- Seals the lid of a dust box that runs 9 kPa below ambient.
- Datum: the centre of the box's opening.
- Box rim: 118 mm high, 160 mm wide at the bottom and 157 at the top, walls 4 mm thick.
- Lid: flat acrylic, 162 mm wide. At the top it stops on the inserts of its screws, 2 mm off the rim. At the bottom two tabs in slots keep it from moving further out than that, but let it move in by up to 1.9 mm.
- Two 5 mm inserts for the lid's screws stand 68 mm either side, 63 mm above the datum; keep clear of them.
- The lid comes off at every bag change, and the seal must not get lost or fall into the box.
- 400 a year.

With the gap set at 2 mm by the inserts and the tabs, a soft flat ring is all that is needed. I cut it from 3 mm foam on a steel-rule die. The lid then squeezes it by a third, however hard the screws are turned. While the fan runs, the suction pulls the lid in with about 150 N (9 kPa on 152 × 110 mm). Its lower edge then squeezes the foam further, which tightens the seal.

The ring is 162 × 118 mm outside with a 146 × 104 mm opening, so it is 8 mm wide at the sides and 7 at top and bottom. The rim narrows upward, and the sides are wide enough to cover its 4 mm wall at both heights with at least 1 mm to spare. The top edge is level with the box, 1.5 mm below the inserts.

It is glued to the lid, so it leaves with it and the rim can be wiped clean.

The model, in OpenSCAD:

```openscad
// Lid seal.

$fn = 96;

BOX_W = 160;
BOX_H = 118;
BOX_SEAL_T = 3;
eps = 0.01;

// Rounded rectangle about the origin, extruded up from z = 0.
module slab(length, width, height, r) {
    linear_extrude(height)
        offset(r = r)
            square([length - 2 * r, width - 2 * r], center = true);
}

module lid_seal() {
    difference() {
        slab(BOX_W + 2, BOX_H, BOX_SEAL_T, r = 2);
        translate([0, 0, -eps])
            slab(BOX_W - 14, BOX_H - 14, BOX_SEAL_T + 2 * eps, r = 4);
    }
}

lid_seal();
```
